A driven wheel sits on the overhung end of a 20 mm axle. This part holds the axle's bearings in the side plate of the drive unit. Distances count outward from the plate's outer face.

- Plate: steel, 6 mm thick, with a 58.4 mm hole and four M6 threads on a 73 mm circle.
- Bearings: two sealed 6204, 20 × 47 × 14 mm. The axle has a 36 mm long shoulder between them.
- Wheel: centre at 54 mm, radial load up to 1,484 N.
- Chain: its line is at 21 mm, its pull up to 750 N. Its connecting link comes in to 11.3 mm and passes over the M6 threads.
- Inside the plate, keep within 40 mm of the axle's centre and 80 mm of the plate.
- Dusty factory floor.
- Required: 120 a year, four in each vehicle.

An overhung wheel calls for widely spaced bearings. I put their centres at −54 and −4 mm, so the wheel's lever is 58 mm. The outer bearing then carries 1,484 × 108 / 50 = 3.2 kN from the wheel, about half its static rating.

The round shape suits turning from aluminium 6061-T6. A 58 mm body passes through the plate and reaches 65 mm inward from its outer face. A 92 × 8 mm flange bears on the outside.

One 47 mm bore takes both bearings, so their seats are in line. A 41 mm lip stops the inner bearing, and a ring groove at 3 mm takes a circlip outside the outer one.

The chain decides the screws. The flange ends at 8 mm, which leaves 3.3 mm to the link. A 6 mm cap head would hit it, so the four holes are countersunk.

The model, in build123d:

```python
"""Axle housing."""

import math
from build123d import *

CLEAR = {3: 3.4, 4: 4.5, 5: 5.5, 6: 6.6, 8: 9, 10: 11, 12: 13}  # clearance holes
LEAD_IN = 0.5
AXLE_BEARING = (20, 47, 14)
HOUSING_D, HOUSING_L, HOUSING_FLANGE, HOUSING_FLANGE_T, HOUSING_PCD = 58, 65, 92, 8, 73
AXLE_BEARINGS_AT = (-61, -11)  # these and the next count outward from the plate's outer face
AXLE_CLIP_AT = AXLE_BEARINGS_AT[1] + AXLE_BEARING[2]


def ring_of(pcd, count, first=0):
    """Points on a pitch circle."""
    return [(pcd / 2 * math.cos(a), pcd / 2 * math.sin(a)) for a in (math.radians(first + 360 * k / count) for k in range(count))]


def on_z(points, z):
    return [(x, y, z) for x, y in points]


def contour(steps, inside=False):
    """(diameter, z) corners of a turned outline or bore, given as its first z and (diameter, up to z) steps, with lead-ins on the edges."""
    z, *rest = steps
    sign, corners = (-1 if inside else 1), []
    for k, (d, to) in enumerate(rest):
        before, after = (sign * (d - rest[n][0]) if 0 <= n < len(rest) else 9 for n in (k - 1, k + 1))
        small = d - sign * 2 * LEAD_IN
        corners += [(small, z), (d, z + LEAD_IN)] if before >= 2 * LEAD_IN else [(d, z)]
        corners += [(d, to - LEAD_IN), (small, to)] if after >= 2 * LEAD_IN else [(d, to)]
        z = to
    return corners


def turned(outside, bore=None):
    """Revolves an outline and its bore about z."""
    outer = contour(outside)
    inner = contour(bore, True) if bore else [(0, outer[0][1]), (0, outer[-1][1])]
    revolved([(d / 2, z) for d, z in dict.fromkeys(outer + inner[::-1])])


def revolved(corners, mode=Mode.ADD):
    with BuildSketch(Plane.XZ) as section:
        Polygon(*corners, align=None)
    revolve(section.sketch, Axis.Z, mode=mode)


def groove(d, across, z, width):
    """A ring groove from diameter d to the diameter across."""
    revolved([(d / 2, z), (across / 2, z), (across / 2, z + width), (d / 2, z + width)], Mode.SUBTRACT)


HOUSING_SCREWS = ring_of(HOUSING_PCD, 4, 45)
HOUSING_OUTSIDE = (-HOUSING_L, (HOUSING_D, 0), (HOUSING_FLANGE, HOUSING_FLANGE_T))
HOUSING_BORE = (-HOUSING_L, (41, AXLE_BEARINGS_AT[0]), (AXLE_BEARING[1], HOUSING_FLANGE_T))
AXLE_GROOVE = (49.5, 1.85)
COUNTERSINK = 13.44

with BuildPart() as housing:
    turned(HOUSING_OUTSIDE, HOUSING_BORE)
    groove(AXLE_GROOVE[0], AXLE_BEARING[1] - 1, AXLE_CLIP_AT, AXLE_GROOVE[1])
    with Locations(*on_z(HOUSING_SCREWS, HOUSING_FLANGE_T)):
        CounterSinkHole(CLEAR[6] / 2, COUNTERSINK / 2, HOUSING_FLANGE_T, 90)

result = housing.part
```
